A benchtop centrifuge of 11.4 kg, loaded, stands on four of these, at the corners of a 230 mm square. Each carries about 28 N of weight. Closing the lid pushes down with up to 40 N, 212 mm in front of the square's centre, which adds 28 N to each front foot.

The foot fits under a flat steel plate whose underside lies 16 mm above the bench. The plate has an M4 thread on the foot's axis, open from below. Beside one of the feet, a nut 6.3 mm across and its screw stand 2 mm below the plate, 15.1 mm from the foot's axis. All four feet should be the same.

The machine must not slide or scratch the bench. Spilt water and 70% ethanol can reach the foot, at 2 to 40 °C. We need 8,000 a year.

The foot has to grip a bench that may be wet, and carry 28 + 28 = 56 N. I mould it in natural rubber, which grips well and stands water and ethanol.

It is 16 mm high, as the plate asks. The body is 21 mm across, which leaves 1.5 mm to the nut beside it. Only the sole flares to 25 mm, below the nut; at that width all the way up, the foot would hit it. The flare raises the area on the bench from about 190 to 337 mm², so the pressure is 56 / 337 = 0.17 MPa.

An M4 screw and washer clamp a 5 mm web at the top, through a 4.4 mm hole. They sit in a recess, so a pan head 3.1 mm high on a 0.8 mm washer ends 7 mm above the bench and no metal touches it. The recess widens from 11 to 14 mm toward the sole, which lets the mould's core out. The walls stay between about 4 and 5.5 mm, so they cure evenly.

The part in build123d (millimetres):

```python
"""Foot."""

from build123d import *

BASE_Z = 16
FOOT_R = 10.5
FOOT_FLARE = 12.5
FOOT_WEB = 5


def turned(*points, round_at=(), radius=1):
    """A solid of revolution about z, from its (r, z) outline."""
    with BuildPart() as p:
        with BuildSketch(Plane.XZ) as s:
            Polygon(*points)
            if round_at:
                fillet([s.vertices().sort_by_distance(points[k])[0] for k in round_at], radius)
        revolve()
    return p.part


web = BASE_Z - FOOT_WEB

result = turned((7, 0), (FOOT_FLARE, 0), (FOOT_FLARE, 1), (FOOT_R, 3.5), (FOOT_R, BASE_Z), (2.2, BASE_Z), (2.2, web), (5.5, web), round_at=(3,), radius=3)
```
